A carrier's deck is a 3 mm steel plate, 1,450 x 580 mm, and this part supports each of its long edges. Lengths are from the deck's middle.

- It runs the full 1,450 and meets an end rail of the same depth at each corner; the corners must be closed against mud.
- Arms from the hull join its inner face at 0, ±205 and ±465.
- The plate is removable: five M6 bolts along this edge, at 0, ±350 and ±700, tightened from above.
- When a load is set down on this edge first, half of 1,000 kg lies along it, about 4.9 kN.
- The track's top run passes 113 below the plate's underside.
- Outdoor use.
- 120 a year.

Between arms the longest span is 260 mm. With 4.9 kN spread over 1,450 mm, 3.4 N/mm, the bending is 3.4 x 260² / 8 = 28.7 N m. A 30 x 30 x 2 mm S235 tube sees about 20 MPa from that, even where a bolt hole cuts its top and bottom walls. So strength is ample, and closed tube from stock needs no tooling.

Both ends are mitred at 45 degrees, so that the corner welds close the tubes and leave no open end for mud.

An M6 bolt tightened through a hollow section would pull its 2 mm walls together. The five holes are therefore 10.2 mm, through both walls, and take 10 mm sleeves as long as the tube is deep. The end holes come within 2 mm of the mitre and are drilled before welding.

CAD program (build123d, mm):

```python
"""Long rim."""

from build123d import *

DECK_L = 1450
TUBE, TUBE_WALL, TUBE_R = 30, 2, 3  # square tube of the deck frame
DECK_BOLT_Y = [350 * i for i in range(-2, 3)]
CRUSH_HOLE = 10.2
SIDES = (-1, 1)


def box_tube(length, w, h, wall, r):
    """A sawn length of hollow section along x."""
    with BuildPart() as tube:
        with BuildSketch(Plane.YZ):
            RectangleRounded(w, h, r)
            RectangleRounded(w - 2 * wall, h - 2 * wall, r - wall, mode=Mode.SUBTRACT)
        extrude(amount=length / 2, both=True)
    return tube.part


length = DECK_L
bolts = DECK_BOLT_Y

with BuildPart() as rim:
    add(box_tube(length, TUBE, TUBE, TUBE_WALL, TUBE_R))
    for s in SIDES:
        split(bisect_by=Plane((s * (length - TUBE) / 2, 0, 0), z_dir=(-s, 1, 0)))
    with Locations(*[(x, 0) for x in bolts]):
        Hole(CRUSH_HOLE / 2)

result = rim.part
```
